- Guides a robot's upper leg on a vertical column while the body lifts 200 mm.
- Heights start at the sleeve's lower end, which rests on an 84 mm boss when the body is down.
- Column: 59.94 mm, in two bushes of 60 × 65 × 40 mm.
- The welded leg offers two seats: a 75 mm hole from 24 to 36, and an 80 mm hole from 305 to 317. They may be half a millimetre out of line.
- A 71 mm cap on the column must stop the lift. With the body down, its underside is at 421.
- The sleeve goes in from above and must come out again.
- Side load: 580 N at the ground. With the body raised, the datum is 1,035 mm up.
- Room inside the leg: 92 mm diameter.
- Bellows keep dirt away. 80 a year.

Welding distorts the leg, so the bushes do not sit in it directly. One turned 6061 sleeve holds both in line and bridges the leg's two seats.

The upper stop limits their spacing. A step at 221 mm meets the cap after 200 mm of travel, so the upper bush must lie below it. The bush centres are then 177 mm apart. From the side load, the lower bush carries 580 × 1,057 / 177 + 580 = 4,040 N, which is 1.7 MPa over 60 × 40 mm.

Diameters grow upwards, from 74.96 to 78 to 79.96 mm, so the sleeve drops in and its shoulder lands on the lower plate. A 72 mm groove just below that plate takes a circlip. Under it, 3.5 mm of wall remains around the bush.

Between the bushes the bore is 63 mm, and its two shoulders locate them. The second seat is bored true to the first.

The model, in CadQuery:

```python
"""Guide sleeve. Holds both bushes in one line, whatever welding has done to the leg."""

import cadquery as cq

EDGE = 0.5  # lead-in chamfer on turned and bored edges
BUSH_D = 65
BUSH_SEAT = 42
CIRCLIP_GROOVE = (72, 2.65)
GUIDE_SLEEVE = {
    "outside": [(74.96, 21.35), CIRCLIP_GROOVE, (74.96, 12), (78, 269), (79.96, 12)],
    "inside": [(BUSH_D, BUSH_SEAT), (63, 137), (BUSH_D, BUSH_SEAT), (72, 96)],
}


def contour(steps, inside=False):
    """(diameter, z) along a stepped shaft or bore, with a chamfer on each edge that stands out."""
    points, z, sign = [], 0, -1 if inside else 1
    for k, (d, long) in enumerate(steps):
        stands = [not 0 <= j < len(steps) or sign * (d - steps[j][0]) > 2 * EDGE for j in (k - 1, k + 1)]
        points += [(d - sign * 2 * EDGE, z), (d, z + EDGE)] if stands[0] else [(d, z)]
        z += long
        points += [(d, z - EDGE), (d - sign * 2 * EDGE, z)] if stands[1] else [(d, z)]
    return points


def half_section(piece):
    points = contour(piece["outside"]) + contour(piece["inside"], True)[::-1]
    return cq.Workplane("XZ").polyline([(d / 2, z) for d, z in points]).close()


sleeve = half_section(GUIDE_SLEEVE).revolve(360, (0, 0), (0, 1))

result = sleeve
```
